On top of a robot's moving carriage, the tool spindle hangs in a pair of ball bearings, and an encoder reads its angle. One part should hold both bearings and encoder. Heights count from the carriage's top face, on the spindle axis.

1. The bearings' outer ring is 22 mm across and stands 2 mm proud of the face. It must be clamped without play.
2. Four M3 threads in the carriage, on a 28 mm circle from 45°, take screws 12 mm long.
3. A locknut on the shaft, 13 across flats, turns inside up to height 11.2.
4. The encoder is 38 mm across. Its foot belongs at height 17, and its two M3 screws stand on a 28 mm circle at 90° and 270°.
5. The tool pushes the shaft up with 1,500 N.
6. Two a year.

The upward push goes from the shaft through the bearings into this part, so it is a bearing cap first and an encoder foot second. It is turned from 6061-T6 bar, 36 mm across, and then drilled.

A recess of 22 mm fits over the proud ring and bears on it at height 2. The rim ends at 0.5, clear of the carriage, so the screws' whole force reaches the bearings. Each screw carries 1,500/4 = 375 N of the push.

The 18 mm bore passes the locknut's corners, which are 15 mm across, and still leaves a 2 mm lip on the ring.

The top is at 17 for the encoder. The clamping heads are sunk by 10 mm, so screws of 12 mm reach 5 mm into the carriage and the encoder sits flat over them. Its two threads lie between them on the same circle.

The model, in CadQuery:

```python
"""Encoder mount. Clamps the spindle's bearings in the carriage and carries its encoder."""

import cadquery as cq

PITCH = {3: 0.5, 4: 0.7, 5: 0.8, 6: 1, 8: 1.25, 10: 1.5}
TAP_DRILL = {3: 2.5, 4: 3.3, 5: 4.2, 6: 5, 8: 6.8, 10: 8.5}
CLEARANCE = {3: 3.4, 4: 4.5, 5: 5.5, 6: 6.6, 8: 9, 10: 11}
COUNTERBORE = {3: 6, 4: 8, 5: 9.5, 6: 11}
THREAD_DEPTH = {3: 8, 4: 12, 5: 13, 6: 14, 8: 15, 10: 20}
CLAMP_GAP = 0.5
LEAD_IN = 0.5
BEARING_PROUD = 2
THRUST = (8, 22, 7)
THRUST_WAY = 18
CAP_D = 36
CAP_PCD = 28
ENCODER_MOUNT_H = 17
ENCODER_SINK = 10


def tap(places, size):
    """Blind threads, drilled three pitches deeper."""
    depth = THREAD_DEPTH[size]
    d = TAP_DRILL[size]
    drilled = depth + 3 * PITCH[size]
    thread = (
        cq.Workplane("XZ")
        .polyline([(0, 0), (size / 2, 0), (size / 2, -depth), (d / 2, -depth), (d / 2, -drilled), (0, -drilled - 0.3 * d)])
        .close()
        .revolve(360, (0, 0), (0, 1))
        .val()
    )
    return places.eachpoint(lambda loc: thread.moved(loc))


mount = (
    cq.Workplane("XY", origin=(0, 0, CLAMP_GAP))
    .circle(CAP_D / 2)
    .circle(THRUST_WAY / 2)
    .extrude(ENCODER_MOUNT_H - CLAMP_GAP)
    .faces("<Z")
    .workplane()
    .hole(THRUST[1], BEARING_PROUD - CLAMP_GAP)
    .faces("<Z or >Z")
    .edges()
    .chamfer(LEAD_IN)
    .faces(">Z")
    .workplane()
    .polarArray(CAP_PCD / 2, 45, 360, 4)
    .cboreHole(CLEARANCE[3], COUNTERBORE[3], ENCODER_SINK)
)
top = cq.Workplane("XY", origin=(0, 0, ENCODER_MOUNT_H))
mount = mount.cut(tap(top.polarArray(CAP_PCD / 2, 90, 360, 2), 3))

result = mount
```
